A 129 g quadcopter lands on two of these, one each side, and in a skidding landing one may take 6.3 N sideways. Heights count from the flat belly and positions from the craft's centre: the floor is 34.5 mm down, and the belly offers 1.1 mm pilot holes for 1.4 x 6 mm screws at (17.8, ±16.9) and 2.35 mm sockets at (22.0, ±20.0). A battery door reaching 14.2 mm from the centreline must open 90° downward between the two, with a camera hanging 14.6 mm below the belly; buyers replace this part themselves, and 200,000 a year are needed.

Landing gear on a toy gets stepped on and dragged, so I want it to flex: polypropylene, injection moulded as one loop with a rail and two legs.

A solid bar would be heavy and would sink at the thick places. The section is a channel 4.4 mm wide and 3.8 mm high with 0.9 mm walls, open underneath so that the core draws straight out. The rail runs 52 mm from the centreline for a wide stance. The legs rise inward at 56° and run 36° off the crosswise line in plan to meet the belly holes, and their feet stay 1 mm clear of the door.

Each 2.2 mm thick foot has a peg, 1.95 mm at its tip and 2.0 mm at its root, and a 1.8 mm screw hole. The screw has 0.4 mm of play and the peg 0.34 mm at the socket's mouth, because the two feet sit far apart on a part that shrinks a good deal. The peg stops the foot turning about its single screw. I estimate that a leg starts to yield near 10 N sideways; that is to be tested.

The model, in CadQuery:

```python
"""Skid. z = 0 is the seam between the craft's shells, 13.5 mm above the belly; x and y count from the craft's centre."""

import math
import cadquery as cq

SEAM = 48  # seam above the floor
DRAFT = 1.0
BELLY = -13.5  # flat underside
LEAD_IN = 0.3
SKID_W, SKID_X, SKID_RAIL, SKID_BEND, SKID_SPLAY = 4.4, 52, 29, 6.5, 36  # in plan: half the straight rail, its corners, and the legs' heading
SKID_H, SKID_WALL, SKID_KNEE, SKID_SLOPE = 3.8, 0.9, 6, 56  # a channel, open underneath
FOOT_T, FOOT_R, FOOT_L, FOOT_PEG_AT, FOOT_PEG_D = 2.2, 2.6, 4.5, 5.2, 2  # each leg ends in a foot with a peg and a screw
FOOT_CLEAR_D = 1.8
SKID_RISE = SEAM + BELLY - FOOT_T
SKID_HEEL = FOOT_L + SKID_RISE / math.tan(math.radians(SKID_SLOPE))  # from the screw to where the leg would meet the floor
SKID_RUN = SKID_HEEL + SKID_KNEE * math.tan(math.radians(SKID_SLOPE / 2))
FOOT = (
    cq.Location((SKID_X - SKID_BEND, SKID_RAIL, 0))
    * cq.Location((0, 0, 0), (0, 0, 1), SKID_SPLAY)
    * cq.Location((-SKID_RUN, SKID_BEND, 0))
)


def spigot(d, tip, root, draft=DRAFT):
    """A peg with a lead-in at its tip."""
    slant = math.radians(draft)
    return (
        cq.Workplane("XZ")
        .polyline([
            (0, root),
            (d / 2 + (tip - root) * math.tan(slant), root),
            (d / 2 + LEAD_IN * math.sin(slant), tip - LEAD_IN * math.cos(slant)),
            (d / 2 - LEAD_IN, tip),
            (0, tip),
        ])
        .close()
        .revolve(360, (0, 0, 0), (0, 1, 0))
    )


def skid_bar(inset, top_z, below=0.0):
    """Half of a skid's bar, from the rail's middle up to top_z; with inset, its hollow."""
    floor, slope = -SEAM, math.radians(SKID_SLOPE)
    corner_end, knee_end, top = [
        cq.Vector((FOOT * cq.Location((x, 0, floor + z))).toTuple()[0])
        for x, z in (
            (SKID_RUN, 0),
            (SKID_RUN - SKID_KNEE * math.sin(slope), SKID_KNEE * (1 - math.cos(slope))),
            (SKID_HEEL - (SKID_RISE + 5) / math.tan(slope), SKID_RISE + 5),
        )
    ]
    half, high = SKID_W / 2 - inset, SKID_H - inset

    rail_end = cq.Vector(SKID_X, SKID_RAIL, floor)
    rail = cq.Edge.makeLine(cq.Vector(SKID_X, 0, floor), rail_end)
    corner = cq.Edge.makeTangentArc(rail_end, cq.Vector(0, 1, 0), corner_end)
    knee = cq.Edge.makeTangentArc(corner_end, corner.tangentAt(1), knee_end)
    leg = cq.Edge.makeLine(knee_end, top)
    path = cq.Wire.assembleEdges([rail, corner, knee, leg])

    arch = (
        cq.Sketch()
        .polygon([
            (-half - 0.05 * below, -below),
            (half + 0.05 * below, -below),
            (half - 0.05 * high, high),
            (0.05 * high - half, high),
            (-half - 0.05 * below, -below),
        ])
        .vertices(">Y")
        .fillet(half - 0.4)
    )
    bar = (
        cq.Workplane("XZ", origin=(SKID_X, 0, floor))
        .placeSketch(arch)
        .sweep(path, transition="transformed")
    )
    above = cq.Workplane("XY", origin=(0, 0, top_z)).box(200, 200, 100, centered=(True, True, False))
    return bar.cut(above)


hollow = skid_bar(SKID_WALL, BELLY - FOOT_T, 0.5)

foot_bottom = cq.Workplane(cq.Plane(FOOT)).workplane(offset=BELLY - FOOT_T)
foot_root_r = FOOT_R + FOOT_T * math.tan(math.radians(DRAFT))
foot = (
    foot_bottom.center((FOOT_L + 1) / 2, 0)
    .slot2D(FOOT_L + 1 + 2 * foot_root_r, 2 * foot_root_r)
    .extrude(FOOT_T, taper=DRAFT)
    .cut(foot_bottom.center(FOOT_L + 0.1, 0).box(10, 10, 10, centered=(False, True, True)))
)
foot_peg = spigot(FOOT_PEG_D - 0.05, BELLY + 1.6, BELLY).val().moved(FOOT * cq.Location((FOOT_PEG_AT, 0, 0)))

skid = (
    skid_bar(0, BELLY)
    .union(foot)
    .cut(hollow)
    .union(cq.Workplane(obj=foot_peg))
    .cut(foot_bottom.circle(FOOT_CLEAR_D / 2).extrude(FOOT_T))
    .mirror("XZ", union=True)
)

result = skid
```
